Design the loose strip that takes up the play in a hand-moved dovetail slide. It lies in a 1.7 mm gap between the 60 degree flank of an anodised aluminium way and the matching flank of a carriage 40 mm long. The way's flat shoulder is the datum: the flank rises from it to 9 mm, the carriage's groove ends at 10.7 mm, and two M5 screws, 24 mm apart, press on the strip from the carriage's side at 5 mm. The strip must travel with the carriage, which comes within 4 mm of a fixed plate at one end. The slide is moved by hand and works dry and indoors; 480 strips are needed a year.

Brass slides well on anodised aluminium and takes the wear itself. C260 also folds cold without cracking, so the strip is laser-cut from 1 mm sheet and bent.

At 1 mm it leaves 0.7 mm of the gap for the screws to take up. It is 11 mm wide, which covers nearly the whole sloping flank and still fits under the groove's roof.

An ear at each end folds back over the carriage's end face and drags the strip along. The ears are 42 mm apart inside, 1 mm free at each end, so the strip can still move sideways under the screws. They stand 2 mm beyond the carriage, inside the 4 mm available.

Each ear keeps only the upper half of the strip's width. At full width its lower corner would reach about 2.7 mm below the way's shoulder and jam.

The model, in build123d:

```python
"""Gib. Two screws press it on the way's flank: one takes up the dovetail's play, the other locks the slide. Its ears clasp the carriage.
z = 0 is the face that lies on the flank; y runs up the flank from the strip's middle, which is 5.6 above the way's shoulder."""

from build123d import *

GIB_T = 1
GIB_H = 11
CAR_L = 40


def slab(width, height, z0, z1, at=(0, 0), radius=0, mode=Mode.ADD):
    """A rectangle about at, extruded from z0 to z1."""
    with BuildSketch(Plane.XY.offset(z0)) as plan:
        with Locations(tuple(at)):
            RectangleRounded(width, height, radius) if radius else Rectangle(width, height)
    extrude(plan.sketch, z1 - z0, mode=mode)


def strip(path, thickness, radius, plane):
    """The section of sheet whose middle follows the path, bent with that inside radius."""
    with BuildSketch(plane) as section:
        with BuildLine():
            FilletPolyline(*path, radius=radius + thickness / 2)
        trace(line_width=thickness)
    return section.sketch


ear = CAR_L / 2 + 1.5 * GIB_T
with BuildPart() as gib:
    extrude(strip([(-ear, 7), (-ear, GIB_T / 2), (ear, GIB_T / 2), (ear, 7)], GIB_T, GIB_T, Plane.XZ), GIB_H / 2, both=True)
    for s in (-1, 1):
        slab(6, GIB_H / 2, 0, 7, (s * (CAR_L / 2 + 2), -GIB_H / 4), mode=Mode.SUBTRACT)

result = gib.part
```
